Under the 235 mm square table of a soldering robot, a carriage runs on one rail and is pulled by a 6 mm wide toothed belt. From its centre, with y along the rail, it takes M5 wheel bolts at (-20, ±35), 7.9 mm eccentric spigots at (20, 35.6) and (20, -34.4), M4 levelling screws at (±85, ±85), and a 5 mm locating pin at (-77, 77); the belt runs on the centre line 2.5 mm below it, and its two ends, each with a 4 x 8 x 9 mm crimp, must be caught near y = -45 and -20. The table stands 15 mm above the carriage's underside, an iron driven into the work can put 130 N on one corner screw, and 150 carriages are needed a year.

All the fixing points lie in one plane, so a flat plate will do: 3 mm 5052-H32 aluminium, laser-cut and anodised. A 100 x 104 mm middle carries the wheels, and four arms 32 mm wide reach the corner screws. A full square would only add moving mass.

The arm is weakest where its root fillet ends, about 58 mm from the screw. There 130 N x 58 mm over 32 x 3²/6 = 48 mm³ gives 157 MPa, below the alloy's yield of about 190 MPa. The margin is small, but this is a crash and not a working load.

The belt needs no clamp. Its crimp comes up through a 12 x 11 mm window, the belt slides edgeways along a 3 mm slit, and it turns into a cross slot 6.4 mm wide, where the crimp can't follow. A second window, 24 x 40 mm, lies behind the hooks.

The model, in build123d:

```python
"""Y carriage."""

import math
from build123d import *

WHEEL_OFF = 20
ECCENTRIC = 0.6
ECCENTRIC_D = 7.9
BELT_W = 6
BED_T = 3
BED_SCREWS = 170
BED_CORNERS = [(x * BED_SCREWS / 2, y * BED_SCREWS / 2) for x in (-1, 1) for y in (-1, 1)]
Y_WHEEL_Y = 35
Y_HOOKS = (-45, -20)  # from the rear one the belt slopes down to the motor's pulley, which stays 110 or more away, so that the slope hardly changes
RELIEF_PIN, RELIEF_PIN_D = (8, -8), 5  # the locating pin, from its corner screw, and its diameter; it keeps the holder of the table heater's leads, under this corner, from turning
SUB = Mode.SUBTRACT
LOW = (Align.CENTER, Align.CENTER, Align.MIN)
PX = (1, 0, 0)
PY = (0, 1, 0)
PZ = (0, 0, 1)


def at(origin, z=PZ, x=None):
    """A place whose z axis points along z."""
    return Location(Plane(origin, x_dir=x or (PY if abs(Vector(z).normalized().X) > 0.9 else PX), z_dir=z))


def rod(d, start, way, length, mode=Mode.ADD):
    with Locations(at(start, way)):
        Cylinder(d / 2, length, align=LOW, mode=mode)


def hole(d, start, way, depth):
    rod(d, start, way, depth, SUB)


AXLE_BORE = 5.1


def axle_hole(centre, way, depth, eccentric=None):
    """A wheel bolt's hole in a plate; an eccentric's lies off the bolt, along the rail."""
    if eccentric:
        hole(ECCENTRIC_D + 0.1, Vector(centre) + Vector(eccentric) * ECCENTRIC, way, depth)
    else:
        hole(AXLE_BORE, centre, way, depth)


Y_WHEELS = [(x * WHEEL_OFF, y * Y_WHEEL_Y) for x in (-1, 1) for y in (-1, 1)]

with BuildPart() as part:
    with BuildSketch() as plan:
        Rectangle(100, 104)
        for turn in (45, 135):
            SlotCenterToCenter(BED_SCREWS * math.sqrt(2), 32, turn)
        fillet([v for v in plan.vertices() if max(abs(v.X), abs(v.Y)) < 60], 12)
        with Locations((0, 15)):
            RectangleRounded(24, 40, 6, mode=SUB)
        with Locations(*[(0, y) for y in Y_HOOKS]):
            Rectangle(BELT_W + 0.4, BED_T, mode=SUB)
        with Locations((0, sum(Y_HOOKS) / 2)):  # a crimp comes up through the window, and the belt goes edgeways to its hook
            Rectangle(BED_T, Y_HOOKS[1] - Y_HOOKS[0], mode=SUB)
            RectangleRounded(12, 11, 2, mode=SUB)
    extrude(amount=BED_T)
    for x, y in Y_WHEELS:
        axle_hole((x, y, 0), PZ, BED_T, PY if x > 0 else None)
    for x, y in BED_CORNERS:
        hole(4.2, (x, y, 0), PZ, BED_T)
    hole(RELIEF_PIN_D + 0.3, Vector(BED_CORNERS[1]) + RELIEF_PIN, PZ, BED_T)

result = part.part
```
